After each squeeze, the paddle of an underarm control must come back by itself. Sizes are from its pivot.

- Pivot post: 4 mm in diameter. The paddle's cheeks beside it are 7.8 mm apart.
- The fixed end rests on a nylon floor 9.2 mm below the pivot, about 8 mm out, and also presses that floor down.
- The moving end pushes under the paddle's roof, 12 mm along the paddle and 6.75 mm above its pivot line.
- The paddle stands at 26° to the floor and is pressed to 9°.
- Return torque: at least 45 N mm with the paddle open, and at most 100 N mm when pressed.
- No sharp fastening; it is changed by hand.
- Sweat; 300 a year.

A torsion coil round the existing post needs no room of its own. I wind it from 1 mm stainless 301 wire, with 2.8 mm mean radius, so its bore is 4.6 mm. Pressing the paddle winds it tighter, but only by about 0.05 mm, and it stays free of the post.

It has about 5.3 turns at 1.1 mm pitch, 6.8 mm wide in all, which fits between the cheeks. The legs, 11.6 and 13.2 mm long, bend too, and count as 24.8 / (3π × 5.6) = 0.5 turn more. The rate is 193,000 × 1⁴ / (64 × 5.6 × 5.8) = 93 N mm per radian, or 1.6 N mm per degree. Wound up by 32° when fitted, it gives 52 N mm, and 80 N mm after the 17° of travel. The wire then bends at 32 × 80 / π = 815 MPa, or about 940 MPa at the inside of the coil, where the curvature adds 15%. That is well within spring temper.

Both legs are straight and leave the coil as tangents. They simply bear on floor and roof, so the paddle traps the spring and nothing has to be hooked.

The model, in CadQuery:

```python
"""Key spring, drawn as fitted with the paddle open. It is made with its legs 32 degrees further apart."""

import math
import cadquery as cq

KEY_T = 1
KEY_FLOOR = -12
PADDLE_OPEN = 26
PADDLE_ROWS = [(-17, 3.4, 2.6), (-15, 5.2, 3), (-11.5, 6.7, 3.8), (-7, 7.4, 4.9), (0, 7.5, 6.3), (8, 7.5, 7.7), (16, 7.5, 8.8), (24, 7.5, 9.6),
               (32, 7.5, 10), (37, 7.3, 9.8), (39, 6.6, 9.1), (40, 5.4, 7.8)]  # x, half width, height
PADDLE_WALL = 1.5
INSERT_SOLE_T = 1.8
KEY_SPRING_WIRE, KEY_SPRING_R, KEY_SPRING_PITCH, KEY_SPRING_TURNS = 1, 2.8, 1.1, 5
KEY_SPRING_TIPS = (8, 12)


def sin(degrees):
    return math.sin(math.radians(degrees))


def cos(degrees):
    return math.cos(math.radians(degrees))


def polar(radius, angle):
    return radius * cos(angle), radius * sin(angle)


def turned(point, angle):
    return point[0] * cos(angle) - point[1] * sin(angle), point[0] * sin(angle) + point[1] * cos(angle)


SOLE_TOP = KEY_FLOOR + KEY_T + INSERT_SOLE_T


def key_spring():
    """One tip lies on the nylon floor, the other under the paddle's roof."""
    roof = next(a[2] + (b[2] - a[2]) * (KEY_SPRING_TIPS[1] - a[0]) / (b[0] - a[0]) for a, b in zip(PADDLE_ROWS, PADDLE_ROWS[1:]) if b[0] > KEY_SPRING_TIPS[1]) - PADDLE_WALL
    low = (KEY_SPRING_TIPS[0], SOLE_TOP + 0.4 * KEY_SPRING_WIRE)
    high = turned((KEY_SPRING_TIPS[1], roof - KEY_SPRING_WIRE / 2), PADDLE_OPEN)
    first, last = [math.sqrt(math.hypot(*tip) ** 2 - KEY_SPRING_R**2) for tip in (low, high)]
    heading = math.degrees(math.atan2(-low[1], -low[0]) + math.atan2(KEY_SPRING_R, first))
    wrap = round(360 * KEY_SPRING_TURNS + heading - math.degrees(math.atan2(high[1], high[0]) - math.atan2(KEY_SPRING_R, last)), 1)

    start = cq.Vector(*low, KEY_SPRING_PITCH * wrap / 720)
    along = cq.Vector(*polar(1, heading), 0)
    toward = cq.Vector(*polar(1, heading - 90), 0)
    coil_start = start + along * round(first, 2)
    coil_plane = cq.Plane(coil_start + toward * KEY_SPRING_R, xDir=toward * -1, normal=(0, 0, -1))
    helix = cq.Wire.makeHelix(KEY_SPRING_PITCH, KEY_SPRING_PITCH * wrap / 360, KEY_SPRING_R)
    coil = helix.Edges()[0].moved(coil_plane.location)
    coil_end = coil.endPoint()
    tip = coil_end + cq.Vector(*polar(round(last, 2), heading - wrap), 0)
    path = cq.Wire.assembleEdges([cq.Edge.makeLine(start, coil_start), coil, cq.Edge.makeLine(coil_end, tip)])

    return (
        cq.Workplane(cq.Plane(start, normal=along))
        .circle(KEY_SPRING_WIRE / 2)
        .sweep(cq.Workplane(obj=path), transition="transformed")
    )


result = key_spring()
```
